This housing is the elbow of a 30 kg robot arm. It swings in a fork and carries the forearm's drive. Datum: elbow axis at mid-width.

- Fork faces: 108 left, 114 right.
- Right: motor hub, pilot 160, seat at 99, twenty M6 on 180. Its motor, 130 square and 141 long, points inward along the axis and must come out from below with the arm in place.
- Left: hollow trunnion, pilot 100, face at 100, eight M6 on 82. A 22 mm harness enters through it and needs a hand inside.
- Roll axis: 140 above. Reducer seat 230 ahead, flange 138, twelve M5 on 124, with a 35 × 47 × 7 bearing behind it. Collar face 290 ahead, eight M6 on 162.
- Gear plate: 110 behind, six M6 and two 6 mm dowels. Its gear case, 152 wide and from 29 to 196 above the elbow axis, reaches into the housing.
- Peak torque: 1,500 N m at the elbow, 390 N m in roll.
- Dust and splashes; 400 a year.

The shoulder has to lift this housing, so it is aluminium A356. At 400 a year it is sand cast on its side round one core, with 8 mm walls.

A barrel about 200 mm across lies on the elbow axis for the motor, and the body above it runs forward to a 182 mm nose on the roll axis. A 15 mm bulkhead behind the nose carries the roll reducer and the shaft bearing. That bearing's seat has play for retaining compound, because a press fit in aluminium loosens when warm.

The motor leaves through a window under the barrel, 172 × 138 mm, larger than the motor's 141 × 130. The window faces 30° forward. A sunk hatch opening in each side gives access to plugs and harness.

The sides stand 102 mm from the middle and the trunnion's boss 104, so at least 4 mm is left to the fork's left face.

CAD program (build123d, mm):

```python
"""Elbow housing."""

import math
from collections import namedtuple
from functools import cache
from build123d import *

ELBOW_OFFSET = 140
TOP = Plane.XY
BOTTOM = Plane((0, 0, 0), (1, 0, 0), (0, 0, -1))
RIGHT = Plane((0, 0, 0), (0, 1, 0), (1, 0, 0))
LEFT = Plane((0, 0, 0), (0, -1, 0), (-1, 0, 0))
FRONT = Plane((0, 0, 0), (1, 0, 0), (0, -1, 0))
REAR = Plane((0, 0, 0), (-1, 0, 0), (0, 1, 0))
STOCK, DRAFT, LEAD_IN, PRINT = 3, 1.5, 0.5, 20  # PRINT: how far a core stands out into the sand
PILOT_PLAY = 0.02
BOND = 0.03
DRILL_POINT = 140
Metric = namedtuple("Metric", "pitch core clear head key counterbore")
METRIC = {3: Metric(0.5, 2.5, 3.4, 5.5, 2.5, 6.5), 4: Metric(0.7, 3.3, 4.5, 7, 3, 8), 5: Metric(0.8, 4.2, 5.5, 8.5, 4, 10), 6: Metric(1, 5, 6.6, 10, 5, 11),
          8: Metric(1.25, 6.8, 9, 13, 6, 15), 10: Metric(1.5, 8.5, 11, 16, 8, 18), 12: Metric(1.75, 10.2, 13.5, 18, 10, 20), 16: Metric(2, 14, 17.5, 24, 14, 26)}
Wave = namedtuple("Wave", "length flange thick case_circle case_screw case_count output output_circle output_count bore")
WAVE_32 = Wave(44, 138, 14, 124, 5, 12, 104, 68, 12, 50)
Bearing = namedtuple("Bearing", "bore outside width")
RING_BEARING = Bearing(100, 125, 13)
B6807 = Bearing(35, 47, 7)


def polar(radius, angle):
    return radius * math.cos(math.radians(angle)), radius * math.sin(math.radians(angle))


def bolt_circle(diameter, count, first=0, at=(0, 0)):
    return [(at[0] + x, at[1] + y) for x, y in (polar(diameter / 2, first + 360 * k / count) for k in range(count))]


def both_sides(*points):
    return [(side * x, y) for x, y in points for side in (1, -1)]


def reversed_x(points):
    """The same outline seen from the other side."""
    return [(-x, *rest) for x, *rest in points[::-1]]


def rectangle(x0, x1, y0, y1, radius=0):
    return [(x0, y0, radius), (x1, y0, radius), (x1, y1, radius), (x0, y1, radius)]


def ridged(half, low, high, low_radius, high_radius, draft=DRAFT):
    """A rounded box whose top and bottom fall away from the parting at x = 0."""
    fall = half * math.tan(math.radians(draft))
    return [(0, low, 0), (half, low + fall, low_radius), (half, high - fall, high_radius), (0, high, 0), (-half, high - fall, high_radius), (-half, low + fall, low_radius)]


def turns(points):
    """Each corner of an anticlockwise outline: its place, the ways in and out, the angle turned and its radius."""
    for before, here, after in zip(points[-1:] + points[:-1], points, points[1:] + points[:1]):
        spot = Vector(*here[:2])
        into, out = (spot - Vector(*before[:2])).normalized(), (Vector(*after[:2]) - spot).normalized()
        yield spot, into, out, math.atan2(into.cross(out).Z, into.dot(out)), here[2] if len(here) > 2 else 0


def inset(points, distance):
    moved = []
    for spot, into, out, angle, radius in turns(points):
        new = spot + Vector(0, 0, 1).cross(into + out).normalized() * (distance / math.cos(angle / 2))
        moved.append((new.X, new.Y, max(radius - distance * (1 if angle > 0 else -1), 2) if radius else 0))
    return moved


def roundings(points):
    """Start, middle and end of each corner's arc."""
    for spot, into, out, angle, radius in turns(points):
        run = radius * math.tan(abs(angle) / 2)
        middle = spot + (out - into).normalized() * (radius / math.cos(angle / 2) - radius) if radius else spot
        yield spot - into * run, middle, spot + out * run


def outline(points, z=0, side=TOP):
    arcs = [[side.from_local_coords(p + Vector(0, 0, z)) for p in arc] for arc in roundings(points)]
    edges = []
    for (start, middle, end), (following, _, _) in zip(arcs, arcs[1:] + arcs[:1]):
        if (end - start).length > 1e-4:
            edges.append(Edge.make_three_point_arc(start, middle, end))
        if (following - end).length > 1e-4:
            edges.append(Edge.make_line(end, following))
    return Wire(edges)


def edges_at(shape, side, z):
    return [e for e in shape.edges() if all(abs(side.to_local_coords(e @ t).Z - z) < 1e-3 for t in (0, 0.4, 1))]


def prism(points, z0, z1, side=TOP, draft=0, edge=0):
    """An outline drawn from z0 to z1, narrowing by the draft, with the far edge rounded."""
    if draft:
        solid = Solid.make_loft([outline(points, z0, side), outline(inset(points, abs(z1 - z0) * math.tan(math.radians(draft))), z1, side)], True)
    else:
        solid = Solid.extrude(Face(outline(points, z0, side)), side.z_dir * (z1 - z0))
    return solid.fillet(edge, edges_at(solid, side, z1)) if edge else solid


def spun(profile, side=TOP, at=(0, 0)):
    """An anticlockwise (radius, z) outline turned about the side's z."""
    centre = side.from_local_coords((*at, 0))
    return Solid.revolve(Face(outline(profile, 0, Plane(centre, side.x_dir, -side.y_dir))), 360, Axis(centre, side.z_dir))


def disc(d, z0, z1, side=TOP, at=(0, 0), draft=0, edge=0):
    far = d / 2 - abs(z1 - z0) * math.tan(math.radians(draft))
    profile = [(0, z0), (d / 2, z0), (far, z1, edge), (0, z1)]
    return spun(profile if z1 > z0 else profile[::-1], side, at)


Skim = namedtuple("Skim", "floor")  # the whole side is faced
Bore = namedtuple("Bore", "d floor top at seat", defaults=((0, 0), False))  # a seat is finished to H7 and has a lead-in
Land = namedtuple("Land", "inner outer floor top at seat", defaults=((0, 0), False))  # a ring cut round a spigot
Pocket = namedtuple("Pocket", "points floor top")
Slot = namedtuple("Slot", "points floor top")  # a cored opening whose walls are milled
Groove = namedtuple("Groove", "d floor top at")  # in a bore
Rebate = namedtuple("Rebate", "points floor top width")  # a step round the outside of an outline
Holes = namedtuple("Holes", "d points top depth tap thread counterbore sunk countersink ream", defaults=(0, 0, 0, 0, 0, False))


def tapped(size, points, top, grip):
    pitch = METRIC[size].pitch
    return Holes(METRIC[size].core, points, top, round(grip + 4 * pitch, 1), size, round(grip + 2 * pitch, 1))


def reamed(d, points, top, depth):
    return Holes(d, points, top, depth, ream=True)


DOWEL_RUN = 1  # how much longer than wide a dowel's slot is


def hole_and_slot(d, points, top, depth):
    """For a pair of dowels: a reamed hole places the piece, and a slot that points at the hole clocks it, so their distance may scatter."""
    hole, (x, y) = points
    wide, long = (d + PILOT_PLAY) / 2, (d + DOWEL_RUN) / 2
    half_x, half_y = (long, wide) if hole[1] == y else (wide, long)
    return reamed(d, [hole], top, depth), Pocket(rectangle(x - half_x, x + half_x, y - half_y, y + half_y, wide), top - depth, top + 0.5)


PLUG_THREAD, PLUG_SEAT = 10, 16  # screw plugs M10 x 1


def plug_hole(at, top, depth, sunk=1.5):
    return Holes(PLUG_THREAD - 1, [at], top, depth + 4, PLUG_THREAD, depth + 2, PLUG_SEAT if sunk else 0, sunk)


def port(at, top, wall=7):
    """A thread for a taper plug, which ends flush."""
    return plug_hole(at, top, wall + 1, 0)


def zero_mark(at, top):
    """One of two dimples that line up when a joint stands at zero."""
    return Holes(3, [at], top, 1.5)


def hole_profile(h):
    mouth = h.top + STOCK
    steps = [(0, h.top - h.depth - h.d / 2 / math.tan(math.radians(DRILL_POINT / 2))), (h.d / 2, h.top - h.depth)]
    if h.tap:
        steps += [(h.d / 2, h.top - h.thread), (h.tap / 2, h.top - h.thread)]
    if h.counterbore:
        steps += [(steps[-1][0], h.top - h.sunk), (h.counterbore / 2, h.top - h.sunk)]
    if h.countersink:
        steps += [(h.d / 2, h.top - (h.countersink - h.d) / 2), (h.countersink / 2 + 1, h.top + 1)]
    return steps + [(steps[-1][0], mouth), (0, mouth)]


def cutters(side, cut):
    """What one feature takes away."""
    if isinstance(cut, Skim):
        return [prism(rectangle(-1000, 1000, -1000, 1000), cut.floor, cut.floor + 30, side)]
    if isinstance(cut, Bore):
        r = cut.d / 2
        mouth = [(r, cut.top - LEAD_IN), (r + LEAD_IN + 0.2, cut.top + 0.2), (0, cut.top + 0.2)] if cut.seat else [(r, cut.top), (0, cut.top)]
        return [spun([(0, cut.floor), (r, cut.floor), *mouth], side, cut.at)]
    if isinstance(cut, Land):
        r = cut.inner / 2
        nose = [(r - LEAD_IN - 0.2, cut.top + 0.2), (r, cut.top - LEAD_IN)] if cut.seat else [(r, cut.top + 0.2)]
        return [spun([(r, cut.floor), (cut.outer / 2, cut.floor), (cut.outer / 2, cut.top + 0.2), *nose], side, cut.at)]
    if isinstance(cut, Groove):
        return [disc(cut.d, cut.floor, cut.top, side, cut.at)]
    if isinstance(cut, (Pocket, Slot)):
        return [prism(cut.points, cut.floor, cut.top, side)]
    if isinstance(cut, Rebate):
        return [prism(inset(cut.points, -cut.width), cut.floor, cut.top + 1, side) - prism(cut.points, cut.floor - 1, cut.top + 2, side)]
    return [spun(hole_profile(cut), side, at) for at in cut.points]


def machine(sides):
    """Cuts the features of each side out of the part that is being built."""
    for side, cuts in sides:
        for cut in cuts:
            add(cutters(side, cut), mode=Mode.SUBTRACT)


def case_holes(reducer):
    return bolt_circle(reducer.case_circle, reducer.case_count, 180 / reducer.case_count)


def shifted(points, at):
    return [(at[0] + x, at[1] + y) for x, y in points]


def casting(outside, room, *sides):
    with BuildPart() as piece:
        add(outside)
        if room:
            add(room, mode=Mode.SUBTRACT)
        for group in sides:
            machine(group)
    return piece.part


TRUNNION_BORE = 64
TRUNNION_HOLES = bolt_circle(82, 8, 22.5)
ARM_DRAFT = 1
ELBOW_TRUNNION_FACE = 100


def across(points, left, right, left_edge=0, right_edge=0, draft=ARM_DRAFT):
    """A side view drawn both ways from the parting at x = 0."""
    return [prism(points, 0, right, RIGHT, draft, right_edge), prism(points, 0, -left, RIGHT, draft, left_edge)]


ELBOW_WALL, ELBOW_BARREL, ELBOW_BACK, NOSE, NOSE_FACE = 8, 200, 110, 182, 290
ELBOW_ROWS = [(-276, 94, 45, 235, 90, 90), (-200, 101, 24, 256, 74, 64), (-100, 102, -22, 260, 48, 54), (0, 102, -52, 252, 32, 56), (ELBOW_BACK + STOCK, 102, -32, 238, 28, 60)]
ROLL_AT, ROLL_SEAT = (0, ELBOW_OFFSET), 230  # the roll reducer's flange lies this far before the elbow
HUB_SEAT = 99
HUB_PILOT = 160
HUB_HOLES = bolt_circle(180, 20, 9)
BELLY_TILT, BELLY_SEAT, BELLY_WIDE = 30, 104, 172
BELLY = Plane(Rot(-BELLY_TILT, 0, 0) * BOTTOM.location)
BELLY_WINDOW = rectangle(-86, 86, -69, 69, 6)
BELLY_HOLES = [*both_sides((60, 76), (60, -76), (92, 42), (92, -42)), (0, 76), (0, -76)]
HUB_TURN = 36
ELBOW_OUTLET = Plane(Rot(HUB_TURN, 0, 0) * BOTTOM.location)
NOSE_HOLES = bolt_circle(162, 8, 22.5)
REAR_OPENING = [(-91, 16, 43), (91, 16, 43), (69, 167, 51), (15, 220, 19), (-15, 220, 19), (-69, 167, 51)]  # 3 or more clear of the gear case
PLATE_HOLES, PLATE_DOWELS = both_sides((68, 186), (85, 122), (24, -10)), both_sides((83, 146))
BULKHEAD, STEADY_RACE = 15, ROLL_SEAT - 3 - B6807.width  # the wall behind the roll reducer, and the floor of its bearing seat
ROLL_WAYS, ROLL_PORT_FACE, ELBOW_OUTLET_AT = [(-12, ELBOW_OFFSET + side * 32) for side in (1, -1)], 100, (93, 0)
ROLL_PORTS = [(ROLL_SEAT - BULKHEAD / 2, up) for _, up in ROLL_WAYS]
CROWN_PORT_AT, CROWN_FACE = (20, -158), 259.5  # a plugged way for a tool's line
HARNESS_AT = (60, 0)
SIDE_HATCH, SIDE_HATCH_SEAT = rectangle(-60, 120, 114, 196, 12), 98
SIDE_HATCH_HOLES, SIDE_WINDOW = [(x, y) for y in (121, 189) for x in (-50, 30, 110)], [(x, y, 10) for x, y, _ in inset(SIDE_HATCH, 14)]
SIDE_HATCHES = [LEFT, Plane(Pos(0, -SIDE_HATCH[0][0] - SIDE_HATCH[1][0]) * RIGHT.location)]
HATCH_FEED = rectangle(-SIDE_HATCH[0][0], ELBOW_BACK, 135, 175)  # a pad inside each wall, by which the rear flange feeds the hatch's frame as it freezes


def elbow_shell(wall=0):
    return Solid.make_loft([outline(inset(ridged(*row), wall), y, REAR) for y, *row in ELBOW_ROWS])


@cache
def elbow_outside():
    with BuildPart() as housing:
        add(elbow_shell())
        add([disc(ELBOW_BARREL + 4, 0, 101, side, draft=1.2, edge=edge) for side, edge in ((RIGHT, 0), (LEFT, 10))])
        boss = rectangle(-BELLY_WIDE / 2, BELLY_WIDE / 2, -BELLY_SEAT - STOCK - 2, 0, 3)
        add([half.rotate(Axis.X, -BELLY_TILT) for half in across(boss, 100.5, HUB_SEAT - 0.5, draft=1.2)])
        add(disc(118, 90, ELBOW_TRUNNION_FACE + 4 + STOCK, LEFT, draft=5))
        add(disc(NOSE, 262, NOSE_FACE + STOCK, FRONT, ROLL_AT))
    return housing.part


@cache
def elbow_room():
    with BuildPart() as room:
        add(elbow_shell(ELBOW_WALL))
        add(prism(rectangle(-200, 200, -200, 400), BULKHEAD - ROLL_SEAT, ELBOW_BACK - 14, REAR), mode=Mode.INTERSECT)
        add(disc(ELBOW_BARREL - 16, -91, 86, RIGHT))
        add([disc(ELBOW_BARREL + 2, 86, 110, RIGHT), disc(112, 86, 110, LEFT), *(prism(inset(SIDE_HATCH, -4), SIDE_HATCH_SEAT - 13, 110, side) for side in SIDE_HATCHES)], mode=Mode.SUBTRACT)
        add([prism(HATCH_FEED, side * (SIDE_HATCH_SEAT - 13), side * 110, RIGHT) for side in (1, -1)], mode=Mode.SUBTRACT)
        add([*(prism(SIDE_WINDOW, 80, 130, side, 1) for side in SIDE_HATCHES), prism(BELLY_WINDOW, 0, BELLY_SEAT + STOCK + PRINT, BELLY)])
        add([disc(HUB_PILOT - 4, 80, 130, RIGHT, draft=1), disc(TRUNNION_BORE + 2, 80, 130, LEFT, draft=1)])
        add([disc(B6807.outside - 4 - 2 * STOCK, ROLL_SEAT - 20, NOSE_FACE, FRONT, ROLL_AT), disc(WAVE_32.flange - 2 * STOCK, ROLL_SEAT + STOCK, NOSE_FACE + 30, FRONT, ROLL_AT)])
        add([prism(REAR_OPENING, ELBOW_BACK - 20, ELBOW_BACK + 10, REAR), prism(rectangle(HARNESS_AT[0] - 16, HARNESS_AT[0] + 16, HARNESS_AT[1] - 16, 50, 15), ELBOW_BACK - 20, ELBOW_BACK + 10, REAR)])
    return room.part


ELBOW_SIDES = [
    (LEFT, [Bore(122, ELBOW_TRUNNION_FACE + 4, ELBOW_TRUNNION_FACE + 8), Bore(RING_BEARING.bore, ELBOW_TRUNNION_FACE, ELBOW_TRUNNION_FACE + 4, seat=True), tapped(6, TRUNNION_HOLES, ELBOW_TRUNNION_FACE, 14),
            Pocket(inset(SIDE_HATCH, -1), SIDE_HATCH_SEAT, 104), tapped(5, SIDE_HATCH_HOLES, SIDE_HATCH_SEAT, 8)]),
    (RIGHT, [Bore(ELBOW_BARREL + 6, HUB_SEAT, 104), Bore(HUB_PILOT, 85, HUB_SEAT, seat=True), tapped(6, HUB_HOLES, HUB_SEAT, 13), zero_mark((0, 107), 102),
             Pocket(reversed_x(inset(SIDE_HATCH, -1)), SIDE_HATCH_SEAT, 104), tapped(5, reversed_x(SIDE_HATCH_HOLES), SIDE_HATCH_SEAT, 8)]),
    (REAR, [Skim(ELBOW_BACK), tapped(6, PLATE_HOLES, ELBOW_BACK, 14), *hole_and_slot(6, PLATE_DOWELS, ELBOW_BACK, 9)]),
    (FRONT, [Skim(NOSE_FACE), Bore(WAVE_32.flange, ROLL_SEAT, NOSE_FACE, ROLL_AT, True), tapped(6, shifted(NOSE_HOLES, ROLL_AT), NOSE_FACE, 12),
             Bore(B6807.outside + BOND, STEADY_RACE, ROLL_SEAT, ROLL_AT, True), Bore(B6807.outside - 4, ROLL_SEAT - BULKHEAD - 1, STEADY_RACE, ROLL_AT)])]
BELLY_CUTS = [Pocket(rectangle(-112, 112, -98, 98, 12), BELLY_SEAT, BELLY_SEAT + STOCK + 3), tapped(5, BELLY_HOLES, BELLY_SEAT, 8)]
ELBOW_JIG = [(FRONT, [tapped(5, shifted(case_holes(WAVE_32), ROLL_AT), ROLL_SEAT, 15), Holes(6, ROLL_WAYS, ROLL_SEAT, BULKHEAD / 2)]),
             (LEFT, [port(at, ROLL_PORT_FACE)._replace(depth=ROLL_PORT_FACE + x + 5) for at, (x, _) in zip(ROLL_PORTS, ROLL_WAYS)]),
             (ELBOW_OUTLET, [tapped(6, [ELBOW_OUTLET_AT], ELBOW_BARREL / 2, 6)._replace(depth=(ELBOW_BARREL - HUB_PILOT) / 2 + 1)]), (TOP, [port(CROWN_PORT_AT, CROWN_FACE)])]

result = casting(elbow_outside(), elbow_room(), ELBOW_SIDES, [(BELLY, BELLY_CUTS)], ELBOW_JIG)
```
